Two cable chains feed our overhead gantry, and the moving end of each needs something to lie on. One design should serve both places; that makes 40 a year.

In both places the support is the top edge of an upright steel flat, 12 mm thick. One flat is 100 mm wide, the other 61. The cable chain is 100 mm wide and runs parallel to the flat, to one side of it. Measured from the middle of the flat's thickness, the chain's centre line lies 147 mm out at the first place and 125 mm at the second. Nothing may project more than 15 mm on the other side.

Chain, cables and hoses put about 60 N on it, shaken by starts and stops at up to 2 m/s.

Two supports of different width and two chain positions suggest the simplest common shape: a plain rectangle, welded on top of the flat and reaching out to one side. It is laser-cut from 6.35 mm S235 and painted with its frame.

It reaches 190 mm out. That carries the nearer chain over its full width and all but 7 mm of the farther one. On the other side it projects 10 mm, 4 past the flat's face, which gives the weld a ledge.

The width is 80 mm, between those of the two supports. 60 N at 147 mm bends it with about 8.5 Nm at the flat's face, or 16 MPa; on the narrow support, where only 61 mm is held, it is about 17 MPa. That leaves ample reserve for the shaking. The corners have a 5 mm radius, since hoses pass close by.

On a plate without holes the chain's moving end would only lie loose, and starts and stops would drag it off. So the plate has two slots for M6 screws through the chain's end bracket, 6.6 mm wide and 28.6 mm long, which run outward at the middle of the 80 mm width. Their centres lie 136 mm from the middle of the flat's thickness, less and plus half the bracket's hole pitch; the 22 mm of travel then suits both chain positions. They are drawn for a hole pitch of 65 mm, which puts them at 103.5 and 168.5 mm, and the outer slot ends 7 mm inside the plate's edge. The pitch is still to be checked on the bracket of the chain that we buy, before the plates are cut; for a wider bracket the plate must reach farther out, by half of what the pitch exceeds 65 mm.

The part in FreeCAD (millimetres):

```python
"""Chain shelf."""

import FreeCAD as App
import Part
from FreeCAD import Vector

T6 = 6.35
CLEAR = {6: 6.6}  # clearance hole for M6
CHAIN_OUT, BRACKET_PITCH = (125, 147), 65  # the chain's centre line in the two places, and the hole pitch of its end bracket


def both(offset, middle=0):
    return (middle - offset, middle + offset)


def slots(centres, d, travel, depth):
    """Slots through a plate that lies on the plane; the screws' centres move by travel."""
    r = d / 2
    holes = []
    for x, y in centres:
        left, right = both(travel / 2, x)
        low, high = both(r, y)
        outline = Part.Wire([
            Part.LineSegment(Vector(left, low, 0), Vector(right, low, 0)).toShape(),
            Part.Arc(Vector(right, low, 0), Vector(right + r, y, 0), Vector(right, high, 0)).toShape(),
            Part.LineSegment(Vector(right, high, 0), Vector(left, high, 0)).toShape(),
            Part.Arc(Vector(left, high, 0), Vector(left - r, y, 0), Vector(left, low, 0)).toShape(),
        ])
        holes.append(Part.Face(outline).extrude(Vector(0, 0, depth)))
    return holes


def make_chain_shelf():
    shelf = Part.makeBox(200, 80, T6, Vector(-190, -40, 0))
    corners = [e for e in shelf.Edges if e.BoundBox.ZLength > T6 / 2]
    shelf = shelf.makeFillet(5, corners)
    # The screws of the chain's end bracket find their place here at either distance
    centres = [(x, 0) for x in both(BRACKET_PITCH / 2, -sum(CHAIN_OUT) / 2)]
    for slot in slots(centres, CLEAR[6], CHAIN_OUT[1] - CHAIN_OUT[0], T6):
        shelf = shelf.cut(slot)
    return shelf


result = make_chain_shelf()
Part.show(result)
```
